- Links the elbow and hand of a robot's left arm; ten a year.
- Datum: elbow axis x, positive outward; -z toward the hand, -y forward.
- Elbow horn: 20 mm disc, face at x = -29, four M3 threads on a 14 mm circle. The forearm is pushed on from below.
- Idler hub: flange face at x = 30, spigot 9.5 x 2 mm, four M3 threads on a 16 mm circle.
- Hand: 29 x 22 mm cuff at z = -134, centred on x = 1, y = 7, with a 6.6 mm hole 3 mm deep and M3 threads 7.5 mm either side along x.
- The upper arm ends inside the elbow. Its front is 14 mm ahead of the axis, and a servo tab on it sweeps a 19 mm radius. Bend: 0 to 110° forward.
- Load: 1.08 N m at the horn; hand and payload 60 g.

A fork at the elbow runs into a hollow channel and then a tube, 67 mm wide at the top and 31 at the wrist. It is one PLA print, lying on its flat back so that the layers run along it.

The cheeks are 4 mm thick and 59 mm apart. A horseshoe rim, open upward, lets the horn slide in and stops it on the axis. Four 3.1 mm holes carry the torque: 39 N on 3 x 3 mm each, 4.3 MPa.

At 110° the upper arm's front would run into the first 20 mm of a closed forearm. The front is therefore open, and I carry the opening down to 79 mm. The back wall starts 13 mm below the axis, so its inner corner is 21 mm away and the tab passes. Truss windows lighten it.

The wrist wall is 5 mm thick, with a 6 mm pilot pin and two 3.4 mm holes. Its screws go in from above, down the hollow arm.

The part in CadQuery (millimetres):

```python
"""Left forearm. It is drawn with +x outward and then mirrored, so in the finished part +x points inward and the horn's face is at x = 29."""

import cadquery as cq

M3, M3_CLEAR, M3_HEAD_ROOM = 3, 3.4, 6.2
M3_FITTED = 3.1  # drilled after printing: the horn screws drive a link as cross pins, with 4 MPa on the holes at stall
PILOT_FIT = 0.15
LEAD_IN = 0.6
HORN_D = 20
HORN_PCD = 14
HORN_SEAT_R = HORN_D / 2 + PILOT_FIT
RIM_R, RIM_H, RIM_RUN = 12, 1.6, 3
HUB_T = 5.5
HUB_PCD = 16
HUB_EDGE = 0.3
HUB_SPIGOT_D = 9.5
IDLER_SEAT = 52.5
FORK_PLAY = 1  # between the idler hub and the upper arm's wall that it faces
SPAN = IDLER_SEAT + FORK_PLAY + HUB_T
CHEEK_T, UNDER_HEAD = 4, 3
ELBOW_HORN_X = -29
FORE_L = 134
WRIST = (1, 7, -FORE_L)
UPPER_WALL = 2.4
FORE_BACK, FORE_CHEEK_R, FORE_FRONT_R, FORE_BACK_R, FORE_BAR_Z, WRIST_WALL = 19, 13, 3.6, 7.5, -79, 5
FORE_ROWS = [(-FORE_CHEEK_R, ELBOW_HORN_X - CHEEK_T, ELBOW_HORN_X + SPAN + CHEEK_T, -FORE_CHEEK_R, 3), (-27, -34, 32.5, -13, 2.8), (-43, -32, 30, -12, 2.6),
             (-60, -26, 27, -10.5, 2.4), (-78, -19.5, 24, -8, 2.4), (-96, -15.5, 21, -7, 2.4), (-114, -14, 18.5, -6, 2.4), (-FORE_L, -14.5, 16.5, -5, 2.4)]
FORE_WINDOW = [(-12, -92), (17.5, -92), (15, -110), (-11, -110)]
FORE_TRUSS = [[(1, -15), (9.5, -41), (-22, -57)], [(9, -46.5), (11, -73), (-13, -73), (-18, -62)], [(-30.5, -17), (-20.5, -24), (-28.5, -47)],
              [(17.5, -29), (29, -22), (24, -56), (17.5, -57)], [(-10, -79), (11, -79), (10, -103), (-7, -103)]]
WRIST_SCREW_X, WRIST_PILOT_D, WRIST_PILOT_L = 7.5, 6, 2.5


def between(xs, ys, zs):
    """A block between two values on each axis."""
    size = [abs(b - a) for a, b in (xs, ys, zs)]
    return cq.Workplane("XY", origin=(min(xs), min(ys), min(zs))).box(*size, centered=False)


def section(z, x0, x1, y0, y1, front_r, rear_r):
    sketch = (
        cq.Sketch()
        .rect(x1 - x0, y1 - y0)
        .vertices("<Y").fillet(front_r)
        .reset()
        .vertices(">Y").fillet(rear_r)
        .reset()
    )
    wire = sketch.faces().val().outerWire()
    return wire.moved(cq.Location(cq.Vector((x0 + x1) / 2, (y0 + y1) / 2, z)))


def horn_holes(face, deep):
    """Four fitted holes for a horn that lies under the plane, with room for the heads above it."""
    heads = (
        cq.Workplane(face)
        .workplane(offset=UNDER_HEAD)
        .polarArray(HORN_PCD / 2, 0, 360, 4)
        .circle(M3_HEAD_ROOM / 2)
        .extrude(deep - UNDER_HEAD)
    )
    return cq.Workplane(face).polarArray(HORN_PCD / 2, 0, 360, 4).circle(M3_FITTED / 2).extrude(deep).union(heads)


def horn_rim(face, way):
    """A horseshoe inside a cheek, open toward way along the plane's x: the horn slides in between its flared ends and stops on the axis."""
    flare = [(0, -HORN_SEAT_R), (RIM_RUN, -HORN_SEAT_R - LEAD_IN), (RIM_RUN, HORN_SEAT_R + LEAD_IN), (0, HORN_SEAT_R)]
    mouth = cq.Workplane(face).center(way * (RIM_RUN + RIM_R / 2), 0).rect(RIM_R, 2 * RIM_R).extrude(-RIM_H)
    ends = cq.Workplane(face).polyline([(way * x, way * y) for x, y in flare]).close().extrude(-RIM_H)
    return cq.Workplane(face).circle(RIM_R).circle(HORN_SEAT_R).extrude(-RIM_H).cut(mouth).cut(ends)


def cheek_holes(horn_face, hub_face):
    """The holes of a fork's two cheeks; both planes point outward."""
    pilot = HUB_SPIGOT_D / 2 + PILOT_FIT
    edge = cq.Solid.makeCone(pilot + HUB_EDGE, pilot, HUB_EDGE, hub_face.origin, hub_face.zDir)
    return (
        horn_holes(horn_face, CHEEK_T)
        .union(cq.Workplane(horn_face).circle(M3 / 2).extrude(CHEEK_T))
        .union(cq.Workplane(hub_face).circle(pilot).extrude(CHEEK_T))
        .union(cq.Workplane(obj=edge))
        .union(cq.Workplane(hub_face).polarArray(HUB_PCD / 2, 0, 360, 4).circle(M3_CLEAR / 2).extrude(CHEEK_T))
    )


ELBOW_HORN = cq.Plane(origin=(ELBOW_HORN_X, 0, 0), xDir=(0, 0, 1), normal=(-1, 0, 0))
ELBOW_HUB = cq.Plane(origin=(ELBOW_HORN_X + SPAN, 0, 0), xDir=(0, 0, 1), normal=(1, 0, 0))
WRIST_SCREWS = [(-WRIST_SCREW_X, 0), (WRIST_SCREW_X, 0)]


def forearm():
    """The elbow axis is x. A fork, a channel with a trussed back, and a tube down to the wrist."""
    skin = cq.Solid.makeLoft([section(z, x0, x1, y0, FORE_BACK, FORE_FRONT_R, FORE_BACK_R) for z, x0, x1, y0, _ in FORE_ROWS])
    room = cq.Solid.makeLoft(
        [section(z, x0 + w, x1 - w, y0 + UPPER_WALL, FORE_BACK - UPPER_WALL, 1.2, FORE_BACK_R - UPPER_WALL) for z, x0, x1, y0, w in FORE_ROWS]
    )
    cheek = (
        cq.Workplane("YZ")
        .circle(FORE_CHEEK_R)
        .extrude(CHEEK_T)
        .edges("%CIRCLE")
        .chamfer(LEAD_IN)
        .union(between((0, CHEEK_T), (-FORE_CHEEK_R, FORE_CHEEK_R), (-FORE_CHEEK_R, 0)))
    )

    hollow = cq.Workplane(obj=room).cut(between((-40, 40), (-20, 30), (-FORE_L, WRIST_WALL - FORE_L)))
    arm = cq.Workplane(obj=skin).cut(hollow)

    # the open front
    inner = [(x0 + w + 1.6, z) for z, x0, _, _, w in FORE_ROWS]
    outer = [(x1 - w - 1.6, z) for z, _, x1, _, w in FORE_ROWS]
    front = (
        cq.Workplane("XZ")
        .moveTo(*inner[0])
        .spline(inner[1:], includeCurrent=True)
        .lineTo(*outer[-1])
        .spline(outer[-2::-1], includeCurrent=True)
        .close()
        .extrude(FORE_CHEEK_R + 2)
        .intersect(between((-40, 40), (-20, 30), (FORE_BAR_Z, 0)))
    )
    arm = arm.cut(front)

    arm = arm.cut(cq.Workplane("XZ").polyline(FORE_WINDOW).close().extrude(FORE_CHEEK_R).edges("|Y").fillet(2.5))
    for corners in FORE_TRUSS:
        arm = arm.cut(cq.Workplane("XZ", origin=(0, FORE_BACK + 1, 0)).polyline(corners).close().extrude(9).edges("|Y").fillet(2))
    for corners in ([(-5, -46), (6, -52), (6, -76), (-2, -76)], [(0, -90), (10, -90), (10, -112), (1, -112)]):
        arm = arm.cut(cq.Workplane("YZ", origin=(-SPAN, 0, 0)).polyline(corners).close().extrude(2 * SPAN).edges("|X").fillet(3))

    for x in (ELBOW_HORN_X - CHEEK_T, ELBOW_HORN_X + SPAN):
        arm = arm.union(cheek.translate((x, 0, 0)))
    arm = arm.union(horn_rim(ELBOW_HORN, 1)).cut(cheek_holes(ELBOW_HORN, ELBOW_HUB))

    wrist_pilot = cq.Workplane("XY", origin=WRIST).circle(WRIST_PILOT_D / 2).extrude(-WRIST_PILOT_L).faces("<Z").edges().chamfer(0.6)
    wrist_holes = cq.Workplane("XY", origin=WRIST).pushPoints(WRIST_SCREWS).circle(M3_CLEAR / 2).extrude(WRIST_WALL)
    return arm.union(wrist_pilot).cut(wrist_holes)


result = forearm().mirror("YZ")
```
